For everyday divisions, a dividing head's spindle is turned by hand and stopped by a pin in a plate. The plate turns with the spindle. Lengths are from the front face of the spindle's flange, positive forward.

- Give 2, 3, 4, 6, 8 and 12 divisions, and show the angle in single degrees.
- Flange: 63 mm diameter, three M4 holes at 27.5 mm radius. A 44.98 mm spigot runs 5 mm forward. There a chuck's backplate begins, with a 54 mm hub.
- A fixed collar, 63.5 mm inside and 66.5 mm outside, surrounds the flange and ends at −1 mm. Keep chips out here without rubbing.
- Pin: at 48 mm radius. Its tip moves from −8 to 0 mm. When engaged, it is tapered and 6 mm thick at −5 mm, where it should wedge.
- A fixed pointer stands above at 56 mm radius, 1.8 mm behind the datum.
- 20 N m on the spindle puts 417 N on one hole.
- Coolant and chips; 2,000 a year.

Twenty-four is the smallest number that 2, 3, 4, 6, 8 and 12 all divide, so there are 24 holes, 15° apart. They are plain 6 mm drilled holes, because the pin's taper takes out the play. A hole 0.05 mm out of place turns the work by 0.05/48 rad, or 3.6 minutes of arc, good enough for quick work.

The plate is turned from C45 and drilled. It is 9 mm thick, with its rear face at −5 mm, where the pin is 6 mm thick. The withdrawn pin stands 3 mm clear.

A 67 mm recess, 5 mm deep, fits over flange and collar. The 0.25 mm radial gap outside the collar makes chips take a folded path, without drag. A 45 mm bore centres the plate on the spigot.

Only 1 mm separates the plate from the backplate's hub, so the three M4 screws are countersunk. Each carries 20/(3 × 0.0275) = 242 N.

At 110 mm diameter the rim passes 1 mm under the pointer. Its 360 marks are 0.96 mm apart, in three lengths for counting.

CAD program (FreeCAD, mm):

```python
"""Direct plate. Z runs forward along the spindle, and the flange's front face, from which the brief measures, is at z = 45."""

from math import radians, tan

import FreeCAD as App
import Part
from FreeCAD import Vector

UP = Vector(0, 0, 1)


def ring(radius, count, z, start=0):
    return [App.Rotation(UP, start + 360 * k / count).multVec(Vector(radius, 0, z)) for k in range(count)]


def tick_length(count, lengths):
    return lengths[(count % 5 == 0) + (count % 10 == 0)]


FLANGE_D = 63
FLANGE_END = 45
SPIGOT_D = 45
MAZE_GAP = 0.25
MAZE_W = 1.5
MAZE_ID = FLANGE_D + 2 * MAZE_GAP
MAZE_OD = MAZE_ID + 2 * MAZE_W
DIRECT_D, DIRECT_AT, DIRECT_END, DIRECT_R, DIRECT_HOLE, DIRECT_TICKS = 110, 40, 49, 48, 6, (3, 4, 5)
RIM_TICK_DEEP = 0.15
DIRECT_HOLES = ring(DIRECT_R, 24, DIRECT_END), DIRECT_HOLE, DIRECT_END - DIRECT_AT
DIRECT_SCREWS = ring(27.5, 3, DIRECT_END, 60)


def cylinder(d, start, end):
    return Part.makeCylinder(d / 2, end - start, Vector(0, 0, start))


def rims(part, d, z):
    """The circular edges about Z at this diameter and z."""
    circles = [e for e in part.Edges if isinstance(e.Curve, Part.Circle)]
    return [e for e in circles if abs(e.Curve.Radius - d / 2) + (e.Curve.Center - Vector(0, 0, z)).Length < 1e-3]


def drilled(part, places, d, depth):
    return part.cut([Part.makeCylinder(d / 2, depth + 0.5, p - UP * depth) for p in places])


def lead_in(part, places, d, width):
    """A chamfer round the mouth of each hole."""
    return part.cut([Part.makeCone(d / 2, d / 2 + width, width, p - UP * width) for p in places])


def countersunk(part, places, depth):
    """Holes for ISO 10642 M4."""
    return lead_in(drilled(part, places, 4.5, depth), places, 4.5, 2.25)


def vee(point, depth, length, half_angle=30):
    """A V-groove that runs up along Z from its point, open toward X."""
    half = depth * tan(radians(half_angle))
    corners = [point, point + Vector(depth, -half, 0), point + Vector(depth, half, 0), point]
    return Part.Face(Part.makePolygon(corners)).extrude(UP * length)


plate = cylinder(DIRECT_D, DIRECT_AT, DIRECT_END)
plate = plate.cut(cylinder(MAZE_OD + 2 * MAZE_GAP, DIRECT_AT, FLANGE_END))
plate = plate.cut(cylinder(SPIGOT_D, FLANGE_END, DIRECT_END))
plate = plate.makeChamfer(0.8, rims(plate, DIRECT_D, DIRECT_END))
plate = drilled(plate, *DIRECT_HOLES)
plate = countersunk(plate, DIRECT_SCREWS, DIRECT_END - FLANGE_END)
tick = Vector(DIRECT_D / 2 - RIM_TICK_DEEP, 0, DIRECT_AT)
plate = plate.cut([
    vee(tick, RIM_TICK_DEEP + 0.1, tick_length(k, DIRECT_TICKS)).rotated(Vector(0, 0, 0), UP, k)
    for k in range(360)
])

result = plate
Part.show(result)
```
